Either side of a drone's nose camera is a round bracket end with an open hollow, and one hollow shows a screw head. Both ends need a finished cover.

Take the bracket's end face as datum. It is 16.6 mm across. The hollow is round, 13.9 mm across at the mouth and slightly tapered; inside it, the screw head stops 1.6 mm below the face. Outside, the one limit is the folded rear arm, whose motor pod stops about 6 mm out from the face, over its rear edge.

There is no load beyond handling and a brush with grass. The cover should stay on for life, since it only comes off if the camera is repaired. Two go on each craft, the same on both sides, so 120,000 a year.

As the hollows are round and alike, one round moulding in ABS serves both sides and needs no orientation at assembly.

A 13.7 mm spigot enters the hollow by 1.5 mm. That centres the cap with about 0.1 mm of play and stops just above the screw head. The spigot is open in the middle, so the head has more room still. Glue holds the cap, as it rarely has to come off.

Outside, a 15 mm flange covers the edge of the hole and stays 0.8 mm inside the bracket's rim, so a small error of centring does not show as an overhang. From 1.8 mm out, a narrower drum about 12.8 mm across rises to 4.4 mm and ends in a 1.8 mm round, which lets grass slide off. At that height it clears the folded arm's motor pod by just over 3 mm.

The drum is cored to a wall of 1.2 mm, thinning to 1.0 mm at its foot, so the visible face will not sink.

The part in FreeCAD (millimetres):

```python
"""Cheek cap."""

import math
import FreeCAD as App
import Part
from FreeCAD import Vector

WALL = 1.2
CHEEK_X, CHEEK_R, CAP_STEPS = (13.8, 19), 8.3, [(7.5, 20.8), (6.4, 23.4)]


def outline(corners):
    """A closed wire through (x, z) or (x, z, corner radius)."""
    points, turns = [Vector(c[0], 0, c[1]) for c in corners], []
    for k, (point, corner) in enumerate(zip(points, corners)):
        if any(corner[2:]):
            back, on = (points[k - 1] - point).normalize(), (points[(k + 1) % len(points)] - point).normalize()
            half, r = math.acos(back.dot(on)) / 2, corner[2]
            reach = r / math.tan(half)
            turns.append([point + back * reach, point + (back + on).normalize() * (r / math.sin(half) - r), point + on * reach])
        else:
            turns.append([point])
    edges = []
    for turn, following in zip(turns, [*turns[1:], turns[0]]):
        if len(turn) == 3:
            edges.append(Part.Arc(*turn).toShape())
        edges.append(Part.LineSegment(turn[-1], following[0]).toShape())
    return Part.Wire(edges)


def cap_body(wall=0):
    (wide, step), (narrow, end) = [(r - wall, x - CHEEK_X[1] - wall) for r, x in CAP_STEPS]
    spigot = CHEEK_R - WALL - 0.25 - wall
    flange = [(spigot, 0), (wide, 0), (wide, step, 0.6), (narrow, step)] if not wall else [(spigot, step)]
    profile = [(0, -1.5), (spigot, -1.5), *flange, (narrow - 0.2, end, 1.8 - wall), (0, end)]
    return Part.Face(outline(profile)).revolve(Vector(0, 0, 0), Vector(0, 0, 1), 360)


cap = cap_body().cut(cap_body(WALL))

result = cap
Part.show(result)
```
